Along the left side of a lift platform, boots and crates drag over the gap between the tread plate and the steel channel that carries it. This part covers that joint. Take the channel's mid-height, the middle of its length and its flat outer back as datums. The channel is 88 mm high. A 5 mm tread plate lies on top, its edge 9 mm in from the back. Corner posts leave 1,838 mm between them. M8 screws for the end frames enter the back at 900 mm to each side of the middle, 22 mm above and below mid-height. A pivot pin with a 32 mm head is drawn out through the back at mid-height, 860 mm toward the front. The air is damp. The part carries no structural load, and 300 a year are needed.

What this edge needs is a rounded corner that doesn't rust when boots scrape it. Bare 5052 aluminium, 2 mm thick, does that with no coating to wear off. An extruded angle would need its own die for 300 lengths; laser cutting and a single fold make the profile and all the holes from sheet.

The upright leg is 95 mm high overall and covers the full back of the channel. The top leg reaches 27 mm inward from the back, so it lies over the tread plate by 18 mm and hides its cut edge. The bend has a 5 mm outside radius, kinder to shins than a sharp fold. At 1,837 mm long it drops between the posts with 0.5 mm at each end. Four 9 mm holes let the end frames' M8 screws clamp its ends. Held by those alone, 1,800 mm apart, the edge gives too much: a crate that shoves the top leg outward with 100 N at mid-length bows the edge off the channel by 5 mm if the screws hold its ends stiff, and by 20 mm if they let them turn. So a 5 mm hole at mid-height in the middle of its length takes a 4.8 mm aluminium blind rivet into the channel, whose designer is asked for a 5 mm hole to match; half the span bows an eighth as far, under 3 mm. A 36 mm hole lets the pivot pin come out with the edge in place.

CAD program (CadQuery, mm):

```python
"""Left deck edge."""

import cadquery as cq

THIN = 2
TRACK_X = 214
TRACK_H = 88
FIXED_Y = 860
PIN_HEAD_D = 32
DECK_R = 3
TREAD_X = 187
TREAD_T = 5
POST_D = 32
POST_Y = 935
POST_IN = POST_Y - POST_D / 2
EDGE_Y = POST_IN - 0.5
TONGUE_Y = 900
TONGUE_BOLTS = (-22, 22)

top = TRACK_H / 2 + TREAD_T + THIN
bend = DECK_R + THIN

result = (
    cq.Workplane("XZ")
    .moveTo(-THIN, -TRACK_H / 2)
    .lineTo(-THIN, top - bend)
    .tangentArcPoint((bend, bend))
    .lineTo(TRACK_X - TREAD_X, top)
    .lineTo(TRACK_X - TREAD_X, top - THIN)
    .lineTo(DECK_R, top - THIN)
    .tangentArcPoint((-DECK_R, -DECK_R))
    .lineTo(0, -TRACK_H / 2)
    .close()
    .extrude(EDGE_Y, both=True)
)

result = (
    result.copyWorkplane(cq.Workplane("YZ"))
    .pushPoints([(y, z) for y in (-TONGUE_Y, TONGUE_Y) for z in TONGUE_BOLTS])
    .circle(9 / 2)
    .cutBlind(-THIN)
    .copyWorkplane(cq.Workplane("YZ"))
    .pushPoints([(FIXED_Y, 0)])
    .circle((PIN_HEAD_D + 4) / 2)
    .cutBlind(-THIN)
    .copyWorkplane(cq.Workplane("YZ"))
    .circle(5 / 2)  # a 4.8 mm blind rivet keeps the middle on the channel
    .cutBlind(-THIN)
)
```
